Under a vehicle, a camera tube passes through the steel floor of a greased gear case. The joint round it has to keep grease in and dust out.

- The hole in the floor is 93 mm across; the tube in it measures 92 mm.
- A collar on the tube, 106 mm across, faces the floor from above.
- The gap between collar and floor is 4 mm, and may vary by 1 mm either way because the mechanism is levelled as it is installed.
- The seal must not push the mechanism out of level.
- Nothing moves once it is installed. There is no pressure.
- 200 a year.

The gap isn't known until the mechanism has been levelled, so the seal must be soft and have plenty of travel. A solid rubber ring would lift the collar or leave a leak. Closed-cell NBR sponge gives way easily, resists grease and doesn't soak it up.

I make it 6 mm thick. At the nominal gap it is squeezed by a third. At 5 mm it still has 1 mm of squeeze, and at 3 mm it is pressed to half its thickness.

The ring covers the whole facing area, 106 mm outside and 93 mm inside. It leaves the hole clear for the tube to come down through it. A flat ring can be cut from sheet without a mould. It lies loose on the floor before the mechanism is lowered.

The model, in OpenSCAD:

```openscad
// Tube gasket.

$fn = 192;

TUBE_FOOT_D = 92;
TUBE_COLLAR_D = 106;
GASKET_T = 6;
FLOOR_HOLE_D = TUBE_FOOT_D + 1;

outside = TUBE_COLLAR_D;
bore = FLOOR_HOLE_D;
length = GASKET_T;

eps = 0.01;

difference() {
    cylinder(d = outside, h = length);
    translate([0, 0, -eps])
        cylinder(d = bore, h = length + 2 * eps);
}
```
